An idler roller for conveyors and lifts needs a quiet running surface that spares the track. We need 5,000 of these surfaces a year. Take the roller's axis and middle plane, z = 0, as datum.

- It is carried by a steel hub, 63 mm across and 25 mm long, centred on z = 0. The rim has three grooves, 3 mm wide and 0.5 mm deep, at z = -7, 0 and +7.
- The hub comes without its bearing, so its rim can be treated as needed.
- Running diameter is 80 mm, within 0.3 mm, with run-out of 0.1 mm at most about the hub's 52 mm bearing seat.
- Fixed side plates stand at z = ±14.
- It carries 1,400 N radially and 300 N sideways at the rim, and may sink 1.5 mm at most.
- It works from -20 to +80 °C, its own rolling heat included.

With 8.5 mm between hub and track, stiffness settles the grade. Polyurethane of 90 Shore A, at about 40 MPa, sinks about 1.1 mm under 1,400 N when treated as a simple bed of springs. An 80 Shore A grade, about half as stiff, would sink about 1.8 mm.

The tread is poured round the primed hub in an open mould, so it bonds as it cures and fills the three grooves, where it is 9 mm thick. These keys hold it sideways if the bond lifts. Cast polyurethane shrinks and can hold bubbles near its surface, so it is poured oversize and turned from the bearing seat. That brings the diameter within 0.2 mm and the run-out to 0.1 mm.

It is 25 mm wide, flush with the hub, and clears each side plate by 1.5 mm when unloaded. A 2 mm radius removes the sharp edges, which would tear under load, and leaves 21 mm of flat on the track.

The part in CadQuery (millimetres):

```python
"""Tread."""

import cadquery as cq

TREAD_D = 80
WIDTH = 25
TREAD_EDGE_R = 2
HUB_D = 63
GROOVES = 3  # key the tread against side load
GROOVE_PITCH = 7
GROOVE_W = 3
GROOVE_DEPTH = 0.5


def make_hub():
    hub = cq.Workplane("XY").circle(HUB_D / 2).extrude(WIDTH).translate((0, 0, -WIDTH / 2))
    groove = (
        cq.Workplane("XY")
        .circle(TREAD_D / 2)
        .circle(HUB_D / 2 - GROOVE_DEPTH)
        .extrude(GROOVE_W)
        .translate((0, 0, -GROOVE_W / 2))
    )
    for i in range(GROOVES):
        hub = hub.cut(groove.translate((0, 0, (i - (GROOVES - 1) / 2) * GROOVE_PITCH)))
    return hub


hub = make_hub()
tread = (
    cq.Workplane("XY")
    .circle(TREAD_D / 2)
    .extrude(WIDTH)
    .translate((0, 0, -WIDTH / 2))
    .edges("%CIRCLE")
    .fillet(TREAD_EDGE_R)
    .cut(hub)
)

result = tread
```
